- Crosses the top of a gripper frame and ties side plates, fingers and a stiffening rib together. Ten a year.
- Datum: the beam's middle; x to the rear, y along it.
- Side plates: 20 mm thick, tops at y = ±490, M8 threads at x = ±20, a 6 mm dowel at x = 0.
- Stationary fingers: 14 mm thick at y = ±160, rising 1.5 mm into the underside, M8 threads at x = -22. Other fingers slide past 1.5 mm below.
- Rib on top: 22 mm wide at x = 7. M8 bolts come down through it at y = ±59 and ±193 and end in this beam. M6 screws go up into it at y = ±425; dowels at ±438. It shares the bending.
- Hung below: a cylinder lug (M5 at x = -13 and 25, y = -305), two air blocks (M5 at x = 23, y = ±440 and ±466), cable clips (M4 at x = 10, y = -50 and -178).
- Load: 230 N down at each end.

Many fixings meet here, so the beam is a plain 6061-T6 flat bar, 1,000 x 60 x 15 mm, drilled from above and pocketed from below. Its thickness gives the M8 bolts 15 mm of thread.

It is not meant to carry the bending alone. With only the pocketed section, I = 6,440 mm⁴, each end would drop up to 4.5 mm beyond the last M8 bolt. The rib prevents that, so the metal between fixings can go: pockets 11 mm deep leave a 4 mm skin and 6 mm rims.

Two grooves, 14.1 mm wide and 1.5 mm deep, square the stationary fingers to the beam. The bar has no raised features below, so the other fingers slide past.

Each pair of dowels meets one round hole and one slot, so small errors over 980 mm do not bind. Blind threads from below stop inside the bar.

The part in CadQuery (millimetres):

```python
"""Rear beam."""

import cadquery as cq

PLATE_BOLT_Y = (-193, -59, 59, 193)
BEAM_L = 1000
BEAM_W = 60
BEAM_T = 15
BEAM_X = 70
BEAM_BOLT = 20
RIB_X = 77
RIB_SCREW_Y = 425
SIDE_Y = 480
SIDE_T = 20
SLIP = 0.02
DOWEL_D = 6
DOWEL_HOLE = 9.5
DOWEL_SLOT = 2
RIB_DOWEL_Y = 438
SKIN, RIM, POCKET_R = 4, 6, 6.5  # what lightening pockets leave standing, and their corners
BEAM_POCKETS = ((-44, 44), (70, 148), (204, 291), (319, 414))
LANE_PITCH = 94
LANE_INNER = 66
LANE_Y = [s * (LANE_INNER + k * LANE_PITCH) for s, ks in ((-1, (3, 2, 1, 0)), (1, (0, 1, 2, 3))) for k in ks]
FIXED_Y = LANE_Y[5]
FINGER_T = 14
CREST_GROOVE = 1.5
FIXING_X = 48
PITCH_X = 76
PITCH_Y = 297
LUG_T = 16
LUG_SCREW = 19
JUNCTION_SCREWS = ((93, 440), (93, 466))
CLIP_EAR = 12
BEAM_CLIP_X = 92
BEAM_CLIP_Y = (178, 50)
UP = (0, 0, 1)
DOWN = (0, 0, -1)
SIDES = (-1, 1)
COARSE = {4: 0.7, 5: 0.8, 6: 1, 8: 1.25, 10: 1.5, 12: 1.75}
CLEAR = {4: 4.5, 5: 5.5, 6: 6.6, 8: 9, 10: 11}


def tap(body, points, d, depth):
    """A blind thread, with its core drilled three pitches on."""
    pitch = COARSE[d]
    core = round(d - pitch + 0.01, 1)
    return (
        body.copyWorkplane(cq.Workplane("XY"))
        .pushPoints(points).circle(d / 2).cutBlind(depth)
        .pushPoints(points).circle(core / 2).cutBlind(depth + 3 * pitch)
    )


def dowel_pair(body, way, hole, slot):
    """A slip hole, and a slot that points to it: two dowels locate in them without binding."""
    d = DOWEL_D + SLIP
    along = cq.Vector(*slot) - cq.Vector(*hole)
    return (
        body.copyWorkplane(cq.Workplane(cq.Plane(origin=hole, xDir=along, normal=way)))
        .pushPoints([(0, 0)]).cskHole(d, d + 2 * 0.3, 90, depth=DOWEL_HOLE)
        .pushPoints([(along.Length, 0)]).slot2D(DOWEL_SLOT + d, d).cutBlind(-DOWEL_HOLE)
    )


def both_sides(spans):
    return sorted({span for near, far in spans for span in ((near, far), (-far, -near))})


with_junctions = True

bar = cq.Workplane("XY").box(BEAM_W, BEAM_L, BEAM_T, centered=(True, True, False))

for y0, y1 in both_sides(BEAM_POCKETS):
    bar = bar.cut(
        cq.Workplane("XY")
        .box(BEAM_W - 2 * RIM, y1 - y0, BEAM_T - SKIN, centered=(True, True, False))
        .edges("|Z").fillet(POCKET_R)
        .translate((0, (y0 + y1) / 2, 0))
    )

top = cq.Workplane("XY", origin=(0, 0, BEAM_T))
bar = (
    bar.copyWorkplane(top)
    .rarray(2 * BEAM_BOLT, BEAM_L - SIDE_T, 2, 2).hole(CLEAR[8])
    .pushPoints([(FIXING_X - BEAM_X, s * FIXED_Y) for s in SIDES]).hole(CLEAR[8])
    .pushPoints([(RIB_X - BEAM_X, y) for y in PLATE_BOLT_Y]).hole(8)
    .pushPoints([(RIB_X - BEAM_X, s * RIB_SCREW_Y) for s in SIDES]).hole(CLEAR[6])
)

bar = (
    bar.copyWorkplane(cq.Workplane("XY"))
    .pushPoints([(0, s * FIXED_Y) for s in SIDES])
    .rect(BEAM_W, FINGER_T + 0.1)
    .cutBlind(CREST_GROOVE)
)

bar = dowel_pair(bar, DOWN, *[(0, s * (SIDE_Y + SIDE_T / 2), 0) for s in SIDES])
bar = dowel_pair(bar, UP, *[(RIB_X - BEAM_X, s * RIB_DOWEL_Y, BEAM_T) for s in SIDES])
bar = tap(bar, [(PITCH_X + s * LUG_SCREW - BEAM_X, -PITCH_Y - LUG_T / 2) for s in SIDES], 5, 9.5)
bar = tap(bar, [(BEAM_CLIP_X - CLIP_EAR - BEAM_X, -y) for y in BEAM_CLIP_Y], 4, 9.5)

if with_junctions:
    bar = (
        bar.copyWorkplane(top)
        .pushPoints([(x - BEAM_X, s * y) for x, y in JUNCTION_SCREWS for s in SIDES])
        .hole(5)
    )

result = bar
```
